Each side of a press brake's back gauge needs a plate that ties together two rail blocks, a ball nut's housing and an upright sleeve. Measure from the ball screw's axis: the blocks (84 long, 70 high) are centred 48 mm either way along it and 90 mm above, and the nut housing is 72 mm high round the axis; all end in one face 28 mm inboard. Their M8 threads lie at ±25.5 and ±70.5 along, 61.5 and 118.5 up, and at −20 and 4 along, ±27 up. The 92 mm wide sleeve stands centrally against the plate's other face, and its four M8 screws reach 13 mm in, at ±33 along, 44 and 94 up. A sheet can push with 1 kN, up to 375 mm above the axis. Yearly need: 400.

The push tips the carriage with 375 Nm, and the two blocks, 96 mm apart, answer with 3.9 kN each. A flat steel plate handles that; what sets its thickness is the screws.

The sleeve covers some of the screws, so their heads must lie below the surface, and I sink all twelve alike. Counterbores 8.5 mm deep in 16 mm plate leave 7.5 mm under each head. The same 16 mm gives the sleeve's screws a tapped length of two diameters, and since they reach only 13 mm in, they can't touch the blocks behind.

The plate is 180 mm long, which ends flush with the blocks. It reaches from 40 mm below the axis to 130 mm above, just past the nut housing and the blocks.

I saw it from bright S235 flat bar, whose faces are good enough to bolt to as they come. Only drilling, counterboring and tapping remain, then paint. The seats of the blocks, the nut housing and the sleeve are masked for it, and so are the counterbores and threads: a coat creeps under load, and screws with only 7.5 mm under the head would soon work loose on it.

The part in FreeCAD (millimetres):

```python
"""Carriage. Origin on the ball screw's axis; the rail lies toward +x."""

import FreeCAD as App
import Part
from FreeCAD import Vector

SIDE_X, SIDE_T = 1025, 20
SIDE_IN = SIDE_X - SIDE_T / 2
RAIL_Z = 700
SCREW_Z = 610
RAIL_BED_T = 15
RAIL_BAR_T = 26
RAIL_PAD_T = 20
BED_FACE = SIDE_IN - RAIL_PAD_T - RAIL_BED_T
SUPPORT_H = 34
BLOCK_H = 36
RAIL_FOOT, SCREW_X = BED_FACE - RAIL_BAR_T, BED_FACE - SUPPORT_H
CARRIAGE_FACE, CARRIAGE_T, CARRIAGE_HALF, BLOCK_Y = RAIL_FOOT - BLOCK_H, 16, 90, 48
BLOCK_HOLES = [(y, z) for y in (-22.5, 22.5) for z in (-28.5, 28.5)]  # flange block 25
NUT_HOUSING_BOLTS = [(y, z) for y in (-20, 4) for z in (-27, 27)]
CARRIAGE_BOLTS = [(s * BLOCK_Y + y, RAIL_Z - SCREW_Z + z) for s in (-1, 1) for y, z in BLOCK_HOLES]
SLEEVE_Z = 600
SLEEVE_BOLTS = [(y, z) for y in (-33, 33) for z in (54, 104)]
CLEAR = {3: 3.4, 4: 4.5, 5: 5.5, 6: 6.6, 8: 9, 10: 11, 12: 13.5, 16: 17.5, 20: 22}
CAP_HEAD = {3: (5.5, 2.5), 4: (7, 3), 5: (8.5, 4), 6: (10, 5), 8: (13, 6), 10: (16, 8), 12: (18, 10), 16: (24, 14), 20: (30, 17)}  # head, key
SUNK = {  # depths of the counterbores
    "Slide screw": 16, "Dog bar screw": 15, "Gland screw": 11, "Manifold screw": 15, "Main valve screw": 50, "Relief valve screw": 10, "Prefill screw": 12,
    "Pipe clamp screw": 8, "Rail bed screw": 10, "Support screw": 9, "Carriage screw": 8.5, "Sleeve screw": 17, "Finger screw": 10,
    "Holding valve screw": 6.5, "Leaf screw": 5.5, "Interlock screw": 20, "Lifting screw": 16.5, "Seat screw": 8}
X = Vector(1, 0, 0)


def at_x(x, spots):
    return [Vector(x, y, z) for y, z in spots]


def drill(shape, points, way, d, depth):
    return shape.cut([Part.makeCylinder(d / 2, depth, p, way) for p in points])


def counterbore(shape, points, way, d, depth, sunk):
    """Clearance holes for socket cap screws."""
    shape = drill(shape, points, way, CLEAR[d], depth)
    return drill(shape, points, way, CAP_HEAD[d][0] + (1 if d < 12 else 2), sunk)


face, rail = CARRIAGE_FACE - SCREW_X, RAIL_Z - SCREW_Z
part = Part.makeBox(CARRIAGE_T, 2 * CARRIAGE_HALF, rail + 40 + 40, Vector(face - CARRIAGE_T, -CARRIAGE_HALF, -40))
part = counterbore(part, at_x(face - CARRIAGE_T, CARRIAGE_BOLTS + NUT_HOUSING_BOLTS), X, 8, CARRIAGE_T, SUNK["Carriage screw"])
part = drill(part, [Vector(face, y, SLEEVE_Z - SCREW_Z + z) for y, z in SLEEVE_BOLTS], -X, 8, CARRIAGE_T)

result = part
Part.show(result)
```
